The nut turns a motor's rotation into thrust on a rolled stainless screw, Tr11 x 2 right hand, with a 10 mm pitch diameter, an 8.5 mm root and ridges 0.92 mm wide at the pitch diameter. It sits in a brass sleeve and, from its own middle, has a recess of 14 mm diameter reaching 10 mm each way, bores of only 11.6 mm beyond that, and three 4 mm cross holes at −6, 0 and 6 mm through both walls; the sleeve is 17 mm outside with a flat 8 mm from the axis, square to the cross holes, and steel cores slide over it afterwards. It lifts 540 N at 180 rpm with grease, stands 1,100 N and 1.2 N m, may reach 120 °C, should add no more than 0.1 mm of lost motion, and is needed 10,000 times a year.

A finished nut can't pass the 11.6 mm bores, so it is moulded in the sleeve. PBT-GF30 keeps its stiffness at a heat that rules out acetal.

The plastic fills the recess and the cross holes. The recess's shoulder has 48 mm², so 1,100 N presses it with 23 MPa. Six keys stop it turning, and they end flush with the sleeve so that the cores slide over.

The thread is moulded on a loose core, which is then unscrewed toward the front. Tapping would cut through the smooth skin and lay glass fibres bare on the flanks. The groove is 1.0 mm wide at the pitch diameter, which leaves 0.08 mm of play. A 9 mm minor and an 11.5 mm major diameter keep contact on the flanks alone.

The front has a 1.3 mm lead-in. At the rear the last thin turn is removed, as a feather edge would break off into the thread. A core with this relief on it couldn't unscrew toward the front, so a separate pin shapes the relief and is drawn out to the rear. Wear life needs a test.

The model, in FreeCAD:

```python
"""Nut. Its thread is moulded, and keeps its skin."""

import math
import FreeCAD as App
import Part
from FreeCAD import Vector

REAR_L = 12.5
STACK_L = 33
MIDDLE = REAR_L + STACK_L / 2
SEAT_D = 17
SEAT_FLAT = 8  # from the axis
COLLAR_D = 19
SLEEVE_BORE = 11.6
NUT_D, NUT_L = 14, 20
KEY_D, KEY_PITCH, KEY_HOLES = 4, 6, 3  # cross holes, which the nut's plastic fills
SCREW_D = 11
LEAD = 2
FLANK = 15
PITCH_D = SCREW_D - LEAD / 2
NUT_MINOR, NUT_MAJOR = 9, 11.5
RUN_OUT = 0.2  # a groove reaches so far past the crests
BLUNT_W = 1.6  # clears the nut's last, incomplete turn
SCREW_OUT = 17  # the screw stands so far out behind the motor; with MIDDLE it sets the phase of the nut's thread


def tan(degrees):
    return math.tan(math.radians(degrees))


def turned_section(points):
    return Part.makePolygon([Vector(r, 0, z) for r, z in points + points[:1]])


def groove_half(d, width, outward):
    """Half the width, at a diameter, of a groove that is so wide on the pitch diameter and opens outward (1) or inward (-1)."""
    return width / 2 + outward * (d - PITCH_D) / 2 * tan(FLANK)


def thread_groove(section):
    """One turn of a groove that starts at +x, z = 0."""
    path = Part.Wire(Part.makeHelix(LEAD, LEAD, PITCH_D / 2).Edges)
    return path.makePipeShell([section], True, True)


def mirrored(side):
    return side + [(r, -z) for r, z in side[::-1]]


def nut_groove():
    return thread_groove(turned_section(mirrored([(d / 2, groove_half(d, LEAD / 2, -1)) for d in (NUT_MAJOR, NUT_MINOR - 2 * RUN_OUT)])))


def nut_blank():
    """The nut without its thread: it fills the sleeve's recess and cross holes, and has a lead-in at the front, where its core unscrews."""
    end, lead_in = NUT_L / 2, (SLEEVE_BORE - NUT_MINOR) / 2
    seat = Part.makeCylinder(SEAT_D / 2, NUT_L, Vector(0, 0, -end))
    seat = seat.cut(Part.makeBox(SEAT_D, SEAT_D, NUT_L, Vector(-SEAT_D / 2, SEAT_FLAT, -end)))
    keys = []
    for i in range(KEY_HOLES):
        z = KEY_PITCH * (i - (KEY_HOLES - 1) / 2)
        key = Part.makeCylinder(KEY_D / 2, COLLAR_D, Vector(0, -COLLAR_D / 2, z), Vector(0, 1, 0))
        keys.append(key.common(seat))
    blank = Part.makeCylinder(NUT_D / 2, NUT_L, Vector(0, 0, -end)).multiFuse(keys).removeSplitter()
    blank = blank.cut(Part.makeCylinder(NUT_MINOR / 2, NUT_L - lead_in, Vector(0, 0, -end)))
    return blank.cut(Part.makeCone(NUT_MINOR / 2, SLEEVE_BORE / 2, lead_in, Vector(0, 0, end - lead_in)))


NUT_THREAD_START = -NUT_L / 2 - 2 * LEAD + (LEAD / 2 - SCREW_OUT - MIDDLE) % LEAD


def blunt_start():
    """The turn that would thin out to a feather at the nut's rear end."""
    start = groove_half(NUT_MAJOR, LEAD / 2, 1) - NUT_L / 2 - LEAD
    turn = thread_groove(turned_section(mirrored([(d / 2, BLUNT_W / 2) for d in ((NUT_MAJOR + SLEEVE_BORE) / 2, NUT_MINOR - RUN_OUT)])))
    angle = 360 * ((start - NUT_THREAD_START) / LEAD - 0.5)
    return turn.rotated(Vector(0, 0, 0), Vector(0, 0, 1), angle).translated(Vector(0, 0, start))


groove = nut_groove()
nut = nut_blank()
nut = nut.cut([groove.translated(Vector(0, 0, NUT_THREAD_START + LEAD * k)) for k in range(NUT_L // LEAD + 3)])
nut = nut.cut(blunt_start())

result = nut
Part.show(result)
```
